Needed: 1,500 edge strips a year for the shelving of a medicine cabinet. Each covers the front edge of an upright steel web and keeps the glass shelves beside it from creeping forward.

- Datum: the plane of the shelves' front edges, and the web's middle. A robot passes 3 mm in front of that plane, so nothing may stand out.
- The web is 2.5 mm thick. Its front edge lies 1.5 mm behind the plane.
- Shelves lie on both sides, or on one side at the ends of the row. Their ends are 7.5 mm from the web's middle, and their front corners are cut 7 × 7 mm.
- Shelf supports start 10 mm behind the plane.
- The strip covers the web from 1,058 to 2,352 mm above the floor.
- It is fitted by hand after the glass and comes off again without tools.

A constant section along 1,294 mm suits extrusion, and PVC is springy enough to clip and soft enough to touch glass.

Two legs grip the web. The gap between them is 2.26 mm for a 2.5 mm sheet, and it opens at the mouth so that the strip pushes on by hand. The legs end 8.5 mm behind the front plane, 1.5 mm before the supports.

The face is 1.5 mm thick and fills the space in front of the web, so it ends flush with the glass. It is 27.5 mm wide. Its two edges are bevelled parallel to the cut corners of the shelves, about 0.5 mm away. A shelf that creeps forward meets this bevel and stops.

A rib on each leg reaches 5.75 mm from the web's middle, 1.75 mm from the glass end. A shelf that slides sideways meets the bevel first, after 0.75 mm, so the rib is only a second, soft side stop, should the edge of the face give way.

The model, in CadQuery:

```python
"""Upper trim."""

import cadquery as cq

SIDES = (-1, 1)
LEAD_IN = 0.5
WEB_T = 2.5
GLASS_CORNER, TRIM_T, TRIM_LEG = 7, 1.5, 7
COMB_ROOT = 4.5  # from the web's face to the rib's tip
RACK_Z = {"Tall": (148, 2352), "Upper": (1058, 2352), "Lower": (218, 812), "Base": (148, 1022), "Top": (1408, 2352)}

kind = "Upper"

grip, rib, (z0, z1) = WEB_T / 2 - 0.12, WEB_T / 2 + COMB_ROOT, RACK_Z[kind]
wing, back, (x0, x1) = rib + GLASS_CORNER + 1, grip + TRIM_T, [GLASS_CORNER + side * TRIM_T / 2 for side in SIDES]
half = [(0, wing), (3, wing - 3), (3, wing - 4), (TRIM_T, wing - 4), (TRIM_T, back), (x0, back), (x0, rib), (x1, rib), (x1, back),
        (TRIM_T + TRIM_LEG, back), (TRIM_T + TRIM_LEG, grip + LEAD_IN), (TRIM_LEG, grip), (TRIM_T, grip)]
trim = (
    cq.Workplane("XY")
    .workplane(offset=z0)
    .polyline(half + [(x, -y) for x, y in half[::-1]])
    .close()
    .extrude(z1 - z0)
)

result = trim
```
